A 1.2 kg walking robot needs a piece that joins each foot to the servo that rolls it, four a year for dry indoor use. The servo has a 16 mm horn at each end of the roll axis, 39.5 mm apart over their outer faces, each with M2 threads 6 mm to the left, to the right and below the axis; only one horn drives, with up to 1.33 N m, and has a 6.6 mm centre screw head standing proud, while the other runs free. The foot's flat floor lies 18 mm below the axis between walls 47 mm apart along it, and M2.5 screws come up through that floor 13 mm fore and aft of the middle, in rows 6 mm inboard and 10 mm outboard of the axis.

The foot must hang from both horns, so I fold a U from 1 mm 5052 sheet: a web on the foot's floor and an ear up to each horn. At four a year, laser cutting and two bends need no tooling.

The U is 40 mm wide inside, 0.5 mm more than the horns, because each bend may be 0.25 mm out; a shim fills the gap at the free horn. Outside it measures 42 mm, and 1.6 mm screw heads bring that to 45.2, inside the foot's 47.

The driven ear takes 1.33 N m / (3 x 6 mm) = 74 N at each screw, or 37 N/mm² of bearing on a 2 mm screw. Each ear has an open notch of 3.7 mm radius; on the driven side the centre screw's head drops into it as the bracket is offered up.

One millimetre is too thin to tap for M2.5, so the web has four 4.2 mm holes for clinch nuts. It also has a 17 mm square window.

The part in FreeCAD (millimetres):

```python
"""Sole bracket. Its web stands on z = 0; the roll axis runs along x, 18 above the origin, and +y is outboard."""

import math
import FreeCAD as App
import Part
from FreeCAD import Vector

THIN = 1.0
M2, M25, M3 = 2.0, 2.5, 3.0
CLEAR = {M2: 2.2, M25: 2.7, M3: 3.4}
CLINCH_HOLE = 4.2
U_PLAY = 0.5
HORN_PCD = 12
HORN_FACE = 19.75
HORN_NOTCH, EAR_TOP = 3.7, 2.6  # radius round the horn's centre screw, and how far an ear reaches past the axis
HORN_SCREWS = [(-HORN_PCD / 2, 0), (HORN_PCD / 2, 0), (0, -HORN_PCD / 2)]
ANKLE_ROLL_Z = 22.5
FOOT_FLOOR = 4.5
SOLE_HOLES = [(x, y) for x in (-6, 10) for y in (-13, 13)]
SOLE_WINDOW_X = 2
SOLE_WINDOW = (17, 17, 3.5)
SOLE_DROP = ANKLE_ROLL_Z - FOOT_FLOOR


def chained(corners):
    """A face from corners (start, middle, end) that are arcs or points, joined by straight lines."""
    edges = []
    for (start, middle, end), following in zip(corners, corners[1:] + corners[:1]):
        if (start - end).Length > 1e-6:
            edges.append(Part.Arc(start, middle, end).toShape())
        if (end - following[0]).Length > 1e-6:
            edges.append(Part.LineSegment(end, following[0]).toShape())
    return Part.Face(Part.Wire(edges))


def rounded(*points):
    """A polygon through (x, y) or (x, y, corner radius)."""
    corners = []
    for before, here, after in zip(points[-1:] + points[:-1], points, points[1:] + points[:1]):
        p, r = Vector(here[0], here[1], 0), here[2] if len(here) > 2 else 0
        a = (Vector(before[0], before[1], 0) - p).normalize()
        b = (Vector(after[0], after[1], 0) - p).normalize()
        half = a.getAngle(b) / 2
        if r:
            middle = p + (a + b).normalize() * (r / math.sin(half) - r)
            corners.append((p + a * (r / math.tan(half)), middle, p + b * (r / math.tan(half))))
        else:
            corners.append((p, p, p))
    return chained(corners)


def mirrored(*half):
    """A polygon that is symmetric about its y axis, from its right half."""
    return rounded(*half, *[(-p[0], *p[1:]) for p in reversed(half)])


def box_outline(w, h, r):
    return mirrored((w / 2, -h / 2, r), (w / 2, h / 2, r))


def channel(span, depth, t):
    """Section of a folded U that stands on y = 0, span wide inside."""
    return mirrored((span / 2 + t, 0, 2 * t), (span / 2 + t, depth), (span / 2, depth), (span / 2, t, t))


def ear(drop, inner, outer, inner_rise, outer_rise):
    """A fork's ear: its foot runs from -inner to outer, and the horn's centre screw drops into its notch."""
    top, tip = drop + EAR_TOP, HORN_PCD / 2 + 2.4
    return rounded((-inner, 0), (outer, 0), (outer, outer_rise, 2), (tip, top, 2), (HORN_NOTCH, top, 1.5), (HORN_NOTCH, drop - HORN_NOTCH, HORN_NOTCH),
                   (-HORN_NOTCH, drop - HORN_NOTCH, HORN_NOTCH), (-HORN_NOTCH, top, 1.5), (-tip, top, 2), (-inner, inner_rise, 2))


def horn_holes(x, y):
    return [(x + a, y + b) for a, b in HORN_SCREWS]


width = 2 * HORN_FACE
t = THIN
flange = ear(SOLE_DROP, 10.5, 17, 17, 9)
flange_holes = horn_holes(0, SOLE_DROP)
web_holes = [Part.makeCylinder(CLINCH_HOLE / 2, t, Vector(y, x, 0)) for x, y in SOLE_HOLES]
web_holes.append(box_outline(*SOLE_WINDOW).extrude(Vector(0, 0, t)).translated(Vector(0, SOLE_WINDOW_X, 0)))

size, span = flange.BoundBox, width + U_PLAY
length = size.XLength
section = channel(span, size.YMax + 1, t)
section.Placement = App.Placement(Vector(0, length, 0), App.Rotation(Vector(1, 0, 0), 90))  # x, y to x, z
flange.Placement = App.Placement(Vector(-span, 0, 0), App.Rotation(Vector(1, 1, 1), 120))  # x, y to y, z

bracket = section.extrude(Vector(0, -2 * length, 0))
bracket = bracket.common(flange.extrude(Vector(2 * span, 0, 0)))
bracket = bracket.cut([Part.makeCylinder(CLEAR[M2] / 2, 2 * span, Vector(-span, y, z), Vector(1, 0, 0)) for y, z in flange_holes])
bracket = bracket.cut(web_holes)

result = bracket.removeSplitter()
Part.show(result)
```
